- Closes the back of a water chiller's casing and lets two cables in.
- Datum: the base lid on which the casing stands, and the casing's left outer face, seen from the front.
- Two square posts of 40 mm stand at the back corners. Their outer faces are 844 mm apart.
- A top cover has a skirt that comes down outside the panel. It is 850 mm wide inside, and the cover's sheet lies 1718 mm above the lid.
- The cables enter by snap-in glands for a 20 mm hole in sheet of up to 3 mm. They are 100 mm above the lid, at 690 and 750 mm from the left.
- The panel bears only its own weight and an occasional knock. It comes off for repairs.
- Indoors, beside oily machines.
- 30 a year.

Between the posts' 844 mm and the skirt's 850 mm there are 3 mm on each side. A 3 mm sheet folded round the posts fills them, and it is also what the glands snap into. No play is left for the paint, so the skirt has to spring a little.

The panel is 850 mm wide and 1716 mm high, 2 mm short of the cover's sheet. Its side edges are folded 25 mm forward. The folds stiffen the long edges, hide the posts' corners and locate the panel sideways while it is screwed on. Each fold is parted at two heights by a 10 mm notch.

DC01 folds well and takes powder coat, so laser, press brake and coating are all it needs. Three M5 screws go into each post, and a fourth near the top is shared with the cover's skirt.

The price of 3 mm is a mass of about 36 kg, so two people should lift it.

CAD program (FreeCAD, mm):

```python
"""Chiller back. The casing's left outer face lies at x = 2180 and the top of the base lid at z = 230; the casing's front is toward -y."""

import FreeCAD as App
import Part
from FreeCAD import Vector

Y = Vector(0, 1, 0)
Z = Vector(0, 0, 1)
SHEET = 2
GLAND_D = 20
CHILLER_X, CHILLER_Y, CHILLER_Z, CHILLER_POST = (2180, 3030), (790, 1430), (230, 1950), 40
FACE_FOLD = 25
BACK_SEAMS = (690, 1055)
CHILLER_INLETS = [Vector(x, CHILLER_Y[1], 330) for x in (2870, 2930)]
M5_HOLE = 5.5


def both(half, middle=0):
    return middle - half, middle + half


def size(span):
    return abs(span[1] - span[0])


def inset(span, by):
    return span[0] + by, span[1] - by


def corners(us, vs):
    return [(us[0], vs[0]), (us[1], vs[0]), (us[1], vs[1]), (us[0], vs[1])]


def block(xs, ys, zs):
    """A box between three pairs of faces."""
    return Part.makeBox(size(xs), size(ys), size(zs), Vector(min(xs), min(ys), min(zs)))


def boss(points, way, d, length):
    """A cylinder from each point along way."""
    return [Part.makeCylinder(d / 2, length, p, way) for p in points]


def bent(xs, ys, zs, r):
    """A box whose two upright edges at the far face are rounded."""
    box = block(xs, ys, zs)
    edges = [e for e in box.Edges
             if abs(e.CenterOfMass.y - max(ys)) < 1e-4 and e.BoundBox.ZLength > size(zs) / 2
             and e.BoundBox.XLength < 1]
    return box.makeFillet(r, edges)


POSTS_X = inset(CHILLER_X, 3 + CHILLER_POST / 2)
FACE_SCREWS = [Vector(x, CHILLER_Y[1], z) for x in POSTS_X for z in (315, 937, 1880)]
CHILLER_TOP_SCREWS = [Vector(x, CHILLER_Y[1] + SHEET, CHILLER_Z[1] - 20) for x in POSTS_X]


def chiller_face():
    """A panel whose edges are folded round two posts."""
    t = 3
    face = CHILLER_Y[1]
    bottom, top = CHILLER_Z[0], CHILLER_Z[1] - 2 * SHEET
    outside = bent(CHILLER_X, (face - FACE_FOLD, face), (bottom, top), 2 * t)
    inside = bent(inset(CHILLER_X, t), (face - FACE_FOLD - 1, face - t), (bottom - 1, top + 1), t)
    holes = boss(FACE_SCREWS, -Y, M5_HOLE, t) + boss(CHILLER_TOP_SCREWS, -Y, M5_HOLE, t + SHEET)
    return outside.cut(inside).cut(holes)


panel = chiller_face()
for x, z in corners(CHILLER_X, BACK_SEAMS):  # its folds are parted twice
    panel = panel.cut(block(both(10, x), both(FACE_FOLD, CHILLER_Y[1]), both(5, z)))
panel = panel.cut(boss(CHILLER_INLETS, -Y, GLAND_D, 3))

result = panel
Part.show(result)
```
